This piece tops a lantern's vaporizer and joins four things on one upright axis; depths are from its top face. A gas jet with 5 mm of M6x0.75 thread screws into that face. A 9 mm supply tube with a 6 mm bore comes from below and ends at 33 mm. A heating loop of 8 mm tube leaves at 27 mm and returns at 11 mm, its ends pointing 70 degrees to either side of the direction to the mantle. A 2.5 mm rod runs through on the axis and moves 4 mm; the 3.4 mm needle holder on it comes down to 12.5 mm. Practically all fuel must go round the loop. Expect 300 °C, 3 bar, and 6 bar at proof. A glass wall stands 13 mm from the axis. Quantity: 20,000 a year.

Everything lies on one axis except two side sockets, so I turn the head from 13 mm round brass C360, 38.5 mm long, and drill the sockets in a jig. Tube and loop are silver brazed in together in a furnace.

The fuel is steered by a web, 17 to 23 mm down, between the two loop sockets. Its 2.6 mm bore leaves 0.05 mm round the rod: 0.4 mm² of leak against 28 mm² in a loop tube of 6 mm bore. Above and below, the bore is 5.3 mm, which is the tapping drill for the jet and clears the needle holder.

The loop sockets are 8.1 mm wide and stop 2.5 mm from the axis, so each tube end has a shoulder to stand on while the drill's point opens the way to the bore. The supply tube enters a 9.1 mm socket, 5.5 mm deep, whose wall grows from about 0.5 mm at the mouth to almost 2 mm.

The part in FreeCAD (millimetres):

```python
"""Vaporizer head. Its top face, where depths start, is at z = 238; the mantle lies toward +X."""

import FreeCAD as App
import Part
from FreeCAD import Vector

M6, M2_5 = (6, 0.75), (2.5, 0.45)
SEAM = 0.1  # play on the diameter of a brazed seat
RISER_D = 9
HEAD_D, HEAD_Z, HEAD_TOP, HEAD_SOCKET, WEB = 13, 199.5, 238, 5.5, (215, 221)  # the web sends the fuel round the loop
LOOP_D = 8
LOOP_GAP = 20
PORT_Z = (211, 227)
PORT_FLOOR = 2.5
PORTS = [
    App.Placement(Vector(0, 0, z), App.Rotation(Vector(0, 0, 1), side * (90 - LOOP_GAP)))
    for z, side in zip(PORT_Z, (-1, 1))
]


def core(size):
    """The tapping drill."""
    return round(size[0] - size[1] + 0.01, 1)


def cone(d0, d1, z0, z1):
    return Part.makeCone(d0 / 2, d1 / 2, z1 - z0, Vector(0, 0, z0))


def bore(d, z0, z1):
    return Part.makeCylinder(d / 2, z1 - z0, Vector(0, 0, z0))


socket = cone(2, LOOP_D + SEAM, PORT_FLOOR - 0.3 * (LOOP_D + SEAM - 2), PORT_FLOOR).fuse(
    bore(LOOP_D + SEAM, PORT_FLOOR, HEAD_D)
)  # the drill's point opens it to the bore
lay_along_x = App.Placement(Vector(0, 0, 0), App.Rotation(Vector(0, 1, 0), 90))

part = cone(RISER_D + 1.2, HEAD_D, HEAD_Z, HEAD_Z + 3).fuse(bore(HEAD_D, HEAD_Z + 3, HEAD_TOP))
part = part.cut(bore(RISER_D + SEAM, HEAD_Z, HEAD_Z + HEAD_SOCKET))
part = part.cut(bore(core(M6), HEAD_Z, WEB[0]))
part = part.cut(bore(M2_5[0] + 0.1, *WEB))
part = part.cut(bore(core(M6), WEB[1], HEAD_TOP))
part = part.cut(bore(M6[0], HEAD_TOP - 6.5, HEAD_TOP))
for port in PORTS:
    drill = socket.copy()
    drill.Placement = port.multiply(lay_along_x)
    part = part.cut(drill)

result = part
Part.show(result)
```
